Two flat aluminium plates, each 2 mm thick, form the centre frame of a cargo drone. Six blocks hold them 45 mm apart, face to face, where the arms enter. Between the blocks the plates need the same spacing at eight more places.

At each place both plates have a 4.5 mm hole on one upright axis, as near as 10 mm to the plate's edge. The frame's stock screw is M4 x 8 with a button head, put in from outside. The arms' loads go through the blocks. The worst case here is somebody lifting the 30 kg aircraft by the plate's edge at one place, about 300 N along the axis, either way. It sits inside a housing but may get damp. We need 480 a year.

This is a spacer that must match the blocks' 45 mm, or the plates bow when the screws are tightened. It also has to pull as well as push, so it is tapped M4 at both ends. A screw of 8 mm less a 2 mm plate reaches 6 mm in; the thread is 9 mm deep, so the screw clamps before it bottoms.

I take 8 mm round bar in 6061. That leaves 2 mm of wall round the thread and stays inside the plate's edge, which is 10 mm from the axis. At the threaded end the section is about 38 mm², so 300 N is 8 MPa. Strength does not decide the diameter; the thread's wall and a seat for the plate do.

It is turned, faced to length and tapped from both ends, with 0.3 mm chamfers so that no burr holds the plate off. Anodising keeps it from corroding.

CAD program (FreeCAD, mm):

```python
"""Standoff."""

import FreeCAD as App
import Part
from FreeCAD import Vector

BLOCK = 45
STANDOFF_D, STANDOFF_THREAD, POST_CHAMFER = 8, 9, 0.3
d = STANDOFF_D
length = BLOCK
thread = 4
depth = STANDOFF_THREAD

post = Part.makeCylinder(d / 2, length)
rims = [e for e in post.Edges if isinstance(e.Curve, Part.Circle)]
post = post.makeChamfer(POST_CHAMFER, rims)
for z in (0, length - depth):
    post = post.cut(Part.makeCylinder(thread / 2, depth, Vector(0, 0, z)))

result = post
Part.show(result)
```
